The front frame of a robot's 9 inch touch screen holds a glass of 240 x 152 x 3 mm with 4 mm corners, flush with its front, on foam tape 0.8 mm thick. Behind the glass hangs the display's case, 218 x 136 mm; the frame meets a rear housing of 272 x 184 mm with 18 mm corners, 14 mm behind the glass's front face, and four 2.9 mm tapping screws come from that housing at (±116, ±58) from the centre. Room temperature may change by 20 degrees without straining the glass, users tap it all day, and 200 frames are needed a year.

ABS grows about ten times as much as glass, so the glass must float. Over 240 mm and 20 degrees the frame moves by 240 x 0.00008 x 20 = 0.38 mm, or 0.19 mm at each end. I leave 0.4 mm of play all round and let the tape take the shear.

The pocket is 3.8 mm deep, the glass's 3 mm and the tape's 0.8 mm, so the front is flush. Its floor is a ledge 2.5 mm thick round an opening of 220 x 138 mm, which clears the display's case by 1 mm. That leaves 10 mm of seat for the tape at the ends and 7 mm along the top and bottom.

Four bosses with cored holes stand under the ledge, so no screw shows from the front. Ledge, bosses and rounded rim in one piece call for injection moulding. The outside has 3 degrees of draft.

CAD program (CadQuery, mm):

```python
"""Screen bezel. Drawn with its joint face on z = 0."""

import math
import cadquery as cq

DOWN = (0, 0, -1)
AFT = (1, 0, 0)
PILOT, BOSS = {2.9: 2.3, 4.2: 3.3}, {2.9: 6, 4.2: 8.6}  # cored holes and bosses for tapping screws
MOULD_WALL, MOULD_DRAFT, FORM_DRAFT, ROOT_R = 2.5, 1, 3, 0.8
SCREEN = (272, 184)
SCREEN_R = 18
BEZEL_H = 14
GLASS = (240, 152, 3)
LCD = (218, 136, 14)
GLASS_R, GLASS_PLAY, GLASS_TAPE = 4, 0.4, 0.8  # the glass lies on a frame of foam tape, with play all round, so that the bezel can grow and shrink
BEZEL_BOSSES = [(x, y) for x in (-116, 116) for y in (-58, 58)]


def tan(degrees):
    return math.tan(math.radians(degrees))


def bosses(d, tips, length, root=ROOT_R):
    """Moulded bosses with 0.6 degrees of draft, from their free ends to the wall, where they are rounded."""
    r = d / 2 + length * tan(0.6)
    boss = (
        cq.Workplane("XZ")
        .polyline([(0, 0), (d / 2, 0), (r, length), (r + 2 * root, length), (r + 2 * root, length + root), (0, length + root)])
        .close()
        .revolve(360, (0, 0), (0, 1))
        .edges(cq.selectors.RadiusNthSelector(1))
        .fillet(root)
    )
    return cq.Workplane("XY").pushPoints(tips).eachpoint(lambda loc: boss.val().moved(loc))


def cored(d, tips, depth):
    """The core pins' holes in those bosses."""
    r = d / 2 + 0.05
    pin = cq.Solid.makeCone(r, r - depth * tan(0.55), depth)
    return cq.Workplane("XY").pushPoints(tips).eachpoint(lambda loc: pin.moved(loc))


def centred(length, width, r):
    return cq.Sketch().rect(length, width).vertices().fillet(r)


def tray(length, width, r, deep, edge, wall=0, draft=FORM_DRAFT, below=0):
    """A drafted body with a rounded top edge, standing on z = 0. With wall: the room inside it; below: how far it runs on under z = 0."""
    inset = wall - below * tan(draft)
    return (
        cq.Workplane("XY", origin=(0, 0, -below))
        .placeSketch(centred(length - 2 * inset, width - 2 * inset, r - inset))
        .extrude(deep - wall + below, taper=draft)
        .faces(">Z")
        .edges()
        .fillet(max(edge - wall, 0.6))
    )


BEZEL = (*SCREEN, SCREEN_R, BEZEL_H, 5)
GLASS_SEAT = BEZEL_H - GLASS[2] - GLASS_TAPE


def glass_outline(grown=0):
    return centred(GLASS[0] + 2 * grown, GLASS[1] + 2 * grown, GLASS_R + grown)


def display_way():
    return centred(LCD[0] + 2, LCD[1] + 2, 2)


floor, sunk = GLASS_SEAT - MOULD_WALL, BEZEL_H - GLASS_SEAT

glass_wall = (
    cq.Workplane(cq.Plane((0, 0, BEZEL_H - MOULD_WALL), AFT, DOWN))
    .placeSketch(glass_outline(GLASS_PLAY + MOULD_WALL))
    .extrude(sunk, taper=MOULD_DRAFT)
)
glass_room = (
    cq.Workplane(cq.Plane((0, 0, BEZEL_H), AFT, DOWN))
    .placeSketch(glass_outline(GLASS_PLAY + sunk * tan(MOULD_DRAFT)))
    .extrude(sunk, taper=MOULD_DRAFT)
)

bezel = (
    tray(*BEZEL)
    .cut(tray(*BEZEL, wall=MOULD_WALL, below=1))
    .union(glass_wall)
    .cut(glass_room)
    .cut(cq.Workplane("XY").placeSketch(display_way()).extrude(BEZEL_H))
    .union(bosses(BOSS[2.9], BEZEL_BOSSES, floor))
    .cut(cored(PILOT[2.9], BEZEL_BOSSES, floor))
)

result = bezel
```
